The rear of a surgical robot cart needs a removable wall that cools the cabinet and carries its connections. It rests on two steel plate edges: the lower one, 160 to 180 mm above the floor, has M4 threads 150 mm either side of the middle at 171; the upper one lies 24 mm further forward, with M8 threads at 150 and 175 mm either side at 780, shared with a push handle outside. Side covers leave about 530 mm at the foot and 460 at the top; the deck begins at 838. The wall carries two 120 mm fans with screws at 105 mm, a mains inlet with a 53 × 29 body and screws 70 apart, six controls and sockets for 22.5 mm holes, an M5 earth and two cable hooks with screws 50 apart. Fingers must not reach inside. Yearly need: 300.

Everything here is holes in a sheet, so one laser program does the work. I use 3 mm 5052-H32, which bends without cracking and takes M3 threads for the inlet, and powder-coat it. The M3 threads and a 15 mm spot round the earth's hole, on the inner face, are masked first: the coat would clog the threads and insulate the earth.

The two plate edges are 24 mm out of line. Two opposite bends of 19° between 515 and 585 mm height take up that step, so the panel lies flat on both edges and the bends stiffen it.

Air passes through 18 slots of 110 × 6 mm low down, about 11,800 mm², and nine slots at each fan, about 10,200 mm² together, so neither side throttles the other. Slots 6 mm high keep a 12 mm test finger out.

The fans sit high, at 690 mm, where warm air gathers. The controls stand in a row at 608 and the sockets at 250. Two M4 screws hold the foot; at the top the handle's M8 screws clamp the sheet against the steel, so the handle's load does not bend it.

The model, in CadQuery:

```python
"""Stern panel."""

import math
import cadquery as cq

CLEAR = {2: 2.4, 2.5: 2.9, 3: 3.4, 4: 4.5, 5: 5.5, 6: 6.6, 8: 9, 10: 11, 12: 13.5}


def tan(degrees):
    return math.tan(math.radians(degrees))


COVER_WALL = 4
STERN_DECK_Z = 842
COVER_LOW = 158
STERN_STEP = (515, 585)
PANEL_T, PANEL_X, PANEL_LOW_X, PANEL_TOP = 3, -788, -812, STERN_DECK_Z - COVER_WALL - 2  # its outer face
PANEL_HALF = [(COVER_LOW + 2, 259), (400, 259), (STERN_STEP[0], 248), (STERN_STEP[1], 232), (760, 229), (810, 229), (PANEL_TOP, 214)]  # z, half width
PANEL_BEND = math.degrees(math.atan((PANEL_X - PANEL_LOW_X) / (STERN_STEP[1] - STERN_STEP[0])))
FANS = [(y * 75, 690) for y in (-1, 1)]
FAN_SCREWS = 105
INLET_SCREWS = 70
INLET, PANEL_EARTH, STERN_SOCKETS = (-120, 250), (-185, 250), [(60, 250), (130, 250)]  # mains; the panel's earth; foot pedal and camera stand
STERN_SWITCHES = {"Brake selector": (-60, 608), "Release button": (0, 608), "Feet button": (60, 608), "Power switch": (150, 608)}  # the first three free the arm and the cart without the controller
HOOKS, HOOK_SCREWS = [(y * 195, 470) for y in (-1, 1)], 50
PANEL_SCREWS, HANDLE_SCREWS = [(y * 150, 171) for y in (-1, 1)], [(y * across, 780) for y in (-1, 1) for across in (150, 175)]


def panel_openings():
    """Vent slots and cut-outs (y, z, width, height), and round holes (y, z, diameter)."""
    slots = [(y, z + 11 * k, 2 * round(math.sqrt(56**2 - (11 * k) ** 2)), 6) for y, z in FANS for k in range(-4, 5)]
    slots += [(y, 320 + 12 * k, 110, 6) for y in (-65, 65) for k in range(9)] + [(*INLET, 56, 32)]
    holes = [(y + a * FAN_SCREWS / 2, z + b * FAN_SCREWS / 2, CLEAR[4]) for y, z in FANS for a in (-1, 1) for b in (-1, 1)]
    holes += [(y, z + a * HOOK_SCREWS / 2, 4.5) for y, z in HOOKS for a in (-1, 1)] + [(y, z, 22.5) for y, z in (*STERN_SOCKETS, *STERN_SWITCHES.values())] + [(*PANEL_EARTH, CLEAR[5])]
    return slots, holes + [(y, z, CLEAR[4]) for y, z in PANEL_SCREWS] + [(y, z, CLEAR[8]) for y, z in HANDLE_SCREWS]


def panel_tapped():
    """M3 threads for the inlet (y, z, diameter)."""
    return [(INLET[0] + y * INLET_SCREWS / 2, INLET[1], 3) for y in (-1, 1)]


def make_stern_panel():
    slots, holes = panel_openings()

    # the bent sheet
    outer = [(PANEL_LOW_X, PANEL_HALF[0][0]), (PANEL_LOW_X, STERN_STEP[0]), (PANEL_X, STERN_STEP[1]), (PANEL_X, PANEL_TOP)]
    shift = PANEL_T * tan(PANEL_BEND / 2)
    inner = [(x + PANEL_T, z - shift * (k in (1, 2))) for k, (x, z) in enumerate(outer[::-1])]
    panel = cq.Workplane("XZ").polyline(outer + inner).close().extrude(300, both=True)
    for (x, z), radius in ((outer[1], 2), (outer[2], 1), (inner[2], 1), (inner[1], 2)):
        panel = panel.edges(cq.selectors.NearestToPointSelector((x, 0, z))).fillet(radius * PANEL_T)

    # its outline and openings, seen from astern
    outline = (
        cq.Workplane("YZ", origin=(-900, 0, 0))
        .polyline([(y, z) for z, y in PANEL_HALF] + [(-y, z) for z, y in PANEL_HALF[::-1]])
        .close()
    )
    for y, z, d in holes + panel_tapped():
        outline = outline.moveTo(y, z).circle(d / 2)
    outline = outline.extrude(200)
    for y, z, wide, high in slots:
        slot = cq.Workplane("YZ", origin=(-900, y, z)).rect(wide, high).extrude(200).edges("|X").fillet(2)
        outline = outline.cut(slot)

    return panel.intersect(outline)


result = make_stern_panel()
```
